A spraying drone's electronics need a removable cover against spray and sun, 240 a year. Take the rotor centre at the height of the arm axes as the datum, y to the nose. The cover sits on four M3 posts, at (±91, −73) with tops 35 mm up and at (±88, 112) with tops 31 mm up. It must clear four 30 mm arm tubes on the 45° diagonals, a flight controller whose top is 42 mm up at y = 78 to 150, and satellite receivers at y = 178 and −108, which have to see the sky through it. A 120 x 80 mm battery with latches out to x = ±67.5 lifts out through the middle, and its plug stands behind it at (−31, −48). At the tail it passes round a filler cap 92 mm across, centred at y = −200. The frame beneath is 206 mm wide.

Satellite signals must pass, so the cover is plastic. At 240 a year a vacuum-formed shell needs only one form, where an injection mould of this size would not pay. I use ABS with a 1.6 mm wall, trimmed on the router and painted.

The sides lean in by 3° so that the sheet leaves the form. The roof is cambered, with a dome at the nose and an oval bump over the rear receiver.

The arm openings are 37 mm wide, 3.5 mm clear of the tube on each side, and open downward so that the cover lifts straight off. The battery opening is 142 mm wide, and its rear edge bows toward the tail to clear the plug. A notch of 48 mm radius at the rim, which widens upward with the draft, leaves about 4 mm round the filler cap.

At each post a conical dimple brings the sheet down to the post's top, so the screw clamps the wall without bending it.

The part in CadQuery (millimetres):

```python
"""Canopy. z = 0 lies 230 mm below the arms' axes. It is drawn with y to the nose, then turned 45° clockwise seen from above, so that the finished part's x and y run along the arms."""

import math
from itertools import combinations
import cadquery as cq

CLEAR = {3: 3.4, 4: 4.5}


def cos(a):
    return math.cos(math.radians(a))


def tan(a):
    return math.tan(math.radians(a))


def both(points):
    """The points and their mirror images across x = 0."""
    return [(s * p[0], *p[1:]) for p in points for s in (1, -1) if p[0] or s > 0]


def around(half):
    """A closed outline from its right half."""
    return [*half, *[(-x, y) for x, y in reversed(half) if x]]


def outline(points):
    """A face through the points."""
    return cq.Face.makeFromWires(cq.Wire.makePolygon([cq.Vector(*p) for p in points], close=True))


def faceted(points, radius):
    """The convex body round the points, grown by the radius: flat facets with rounded edges."""
    corners, facets = [cq.Vector(*p) for p in points], {}
    for a, b, c in combinations(corners, 3):
        normal = (b - a).cross(c - a)
        if normal.Length < 1e-6:
            continue
        heights = [(p - a).dot(normal.normalized()) for p in corners]
        if min(heights) > -1e-6 or max(heights) < 1e-6:
            facets[tuple(k for k, h in enumerate(heights) if abs(h) < 1e-6)] = cq.Plane(a, normal=normal)
    faces = []
    for members, plane in facets.items():
        middle = sum((corners[k] for k in members), cq.Vector(0, 0, 0)) * (1 / len(members))
        rim = sorted((corners[k] for k in members), key=lambda p: math.atan2((p - middle).dot(plane.yDir), (p - middle).dot(plane.xDir)))
        faces.append(outline([p.toTuple() for p in rim]))
    grown = cq.Solid.makeSolid(cq.Shell.makeShell(faces)).shell([], radius)
    return cq.Solid.makeSolid(max(grown.Shells(), key=lambda s: s.Area()))


ARM_Z = 230
PLATE, BAY = 2, 38
CEILING_Z = ARM_Z + BAY / 2
DECK_Z = CEILING_Z + PLATE
WINDOW_CORNER = 6
CLAMP_RS = (84, 116)
CLAMP_SCREW_Y = 13
NECK_Y = -200
CANOPY_WALL, CANOPY_RIM, CANOPY_DRAFT, CANOPY_EDGE = 1.6, 203, 3, 4
CANOPY_HALF = [(0, -187, 0), (103, -159, 14), (114, -132, 24), (107, 0, 900), (116, 146, 14), (69, 200, 60), (26, 238, 20)]  # x, y, corner radius
HORN, NOTCH_R = 10, 48
ROOF_Z, ROOF_R, ROOF_FLAT, ROOF_SLOPE, ROOF_BLEND = 286, 640, 63, 24, 40
DOME_EDGE, DOME = 25, both([(0, 150, 292), (0, 70, 274), (52, 150, 250), (40, 70, 246), (14, 212, 240), (30, 120, 232)])
RIDGE_X, RIDGE_EDGE = 58, 4.5
RIDGE = both([(0.5, -155, 277), (0.5, -84, 277), (11, -172, 253), (9, -78, 261)])
BUMP_Y, BUMP_Z, BUMP_TILT, BUMP_SIZE, BUMP_FLARE, BUMP_H = -104, 283, 6.5, (23, 38), 45, 16
WELL_X, WELL_FRONT, WELL_CORNER_Y, WELL_REAR = 71, 58, -47, -68
ARM_NOTCH_W, ARM_NOTCH_TOP, ARM_NOTCH_R = 37, 248, 14
REAR_POSTS = both([((CLAMP_RS[1] + CLAMP_SCREW_Y) * cos(45), -(CLAMP_RS[1] - CLAMP_SCREW_Y) * cos(45))])
FRONT_POSTS, REAR_POST_H, FRONT_POST_H, DIMPLE_R = both([(88, 112)]), 14, 10, 4
DIMPLE_H = 12
DIMPLE_FLARE = 40


def canopy_plan(inset, z):
    plan = outline(around([(x, y) for x, y, r in CANOPY_HALF]))
    for x, y, r in CANOPY_HALF[1:]:
        plan = plan.fillet2D(r, [v for v in plan.Vertices() if math.dist((abs(v.X), v.Y), (x, y)) < 1e-6])
    neck = cq.Wire.makeCircle(NOTCH_R, cq.Vector(0, NECK_Y, 0), cq.Vector(0, 0, 1))
    plan = plan.cut(cq.Face.makeFromWires(neck)).Faces()[0]
    plan = plan.fillet2D(HORN, [v for v in plan.Vertices() if abs(math.hypot(v.X, v.Y - NECK_Y) - NOTCH_R) < 1e-3])
    return plan.outerWire().offset2D(-inset)[0].translate(cq.Vector(0, 0, z))


def roof_section(inset):
    top, reach = ROOF_Z - inset, 130
    knee = ROOF_FLAT - inset * tan(ROOF_SLOPE / 2)
    half = [(reach, 150), (reach, top - (reach - knee) * tan(ROOF_SLOPE)), (knee, top)]
    section = outline([(x, 0, z) for x, z in around(half)])
    return section.fillet2D(ROOF_BLEND - inset, [v for v in section.Vertices() if abs(v.Z - top) < 1e-6]).outerWire()


def post_seats():
    return [(x, y, DECK_Z + h) for posts, h in ((REAR_POSTS, REAR_POST_H), (FRONT_POSTS, FRONT_POST_H)) for x, y in posts]


def canopy_body(inset=0, below=0):
    """The canopy as a solid; with its wall as the inset, the form that the sheet is drawn over."""
    crown, top = ROOF_Z - ROOF_R, 325
    walls = cq.Solid.makeLoft([canopy_plan(inset + 0.2 + (z - CANOPY_RIM) * tan(CANOPY_DRAFT), z) for z in (CANOPY_RIM - below, top)], True)
    sides = walls.Shells()[0]

    def on_roof_edge(e):
        middle = cq.Vertex.makeVertex(*e.positionAt(0.5).toTuple())
        return e.BoundingBox().zmin > CANOPY_RIM + 5 and abs(e.tangentAt(0.5).z) < 0.9 and sides.distance(middle) < 1e-3

    body = (
        cq.Workplane("XZ")
        .add(roof_section(inset))
        .toPending()
        .revolve(70, (0, crown), (1, crown))
        .rotate((0, 0, crown), (1, 0, crown), -35)
        .intersect(walls)
    )
    body = body.edges().filter(on_roof_edge).fillet(CANOPY_EDGE - inset)

    # nose dome, and the two ridges on the tail
    body = body.union(faceted(DOME, DOME_EDGE - inset).intersect(walls))
    for s in (1, -1):
        body = body.union(faceted([(x + s * RIDGE_X, y, z) for x, y, z in RIDGE], RIDGE_EDGE - inset).intersect(walls))

    # the oval bump over the tail's satellite antenna
    low, high = [drop * tan(BUMP_FLARE) - inset / cos(BUMP_FLARE) for drop in (BUMP_H, inset)]
    bump = (
        cq.Workplane("XY")
        .transformed(rotate=(BUMP_TILT, 0, 0), offset=(0, BUMP_Y, BUMP_Z))
        .workplane(offset=-BUMP_H)
        .ellipse(BUMP_SIZE[0] + low, BUMP_SIZE[1] + low)
        .workplane(offset=BUMP_H - inset)
        .ellipse(BUMP_SIZE[0] + high, BUMP_SIZE[1] + high)
        .loft(ruled=True)
    )
    body = body.union(bump.intersect(walls))

    # dimples for the screws
    seat = DIMPLE_R + inset * tan(45 - DIMPLE_FLARE / 2)
    dimple = cq.Solid.makeCone(seat, seat + DIMPLE_H * tan(DIMPLE_FLARE), DIMPLE_H)
    seats = [(x, y, z + CANOPY_WALL - inset) for x, y, z in post_seats()]
    body = body.cut(cq.Workplane("XY").pushPoints(seats).eachpoint(dimple))

    def on_dimple_rim(e):
        c = e.Center()
        return e.geomType() != "LINE" and any(math.dist((c.x, c.y), (x, y)) < 8 and c.z > z + 0.01 for x, y, z in seats)

    if not inset:
        body = body.edges().filter(on_dimple_rim).fillet(CANOPY_WALL)
    return body


def well_opening():
    return (
        cq.Workplane("XY")
        .moveTo(WELL_X, WELL_CORNER_Y)
        .lineTo(WELL_X, WELL_FRONT)
        .lineTo(-WELL_X, WELL_FRONT)
        .lineTo(-WELL_X, WELL_CORNER_Y)
        .threePointArc((0, WELL_REAR), (WELL_X, WELL_CORNER_Y))
        .close()
        .extrude(400)
        .edges("|Z")
        .fillet(WINDOW_CORNER)
    )


def arm_notch(plane, along):
    """Seen along an arm."""
    return (
        cq.Workplane(plane)
        .center(0, ARM_NOTCH_TOP - 80 / 2)
        .rect(ARM_NOTCH_W, 80)
        .extrude(250, both=True)
        .edges(along)
        .fillet(ARM_NOTCH_R)
    )


screw_holes = (
    cq.Workplane("XY")
    .pushPoints([(x, y, z - 1) for x, y, z in post_seats()])
    .eachpoint(cq.Solid.makeCylinder(CLEAR[3] / 2, 4))
)
shell = canopy_body().cut(canopy_body(CANOPY_WALL, 2)).cut(well_opening()).cut(screw_holes)
canopy = (
    shell.rotate((0, 0, 0), (0, 0, 1), -45)
    .cut(arm_notch("YZ", "|X"))
    .cut(arm_notch("XZ", "|Y"))
)

result = canopy
```
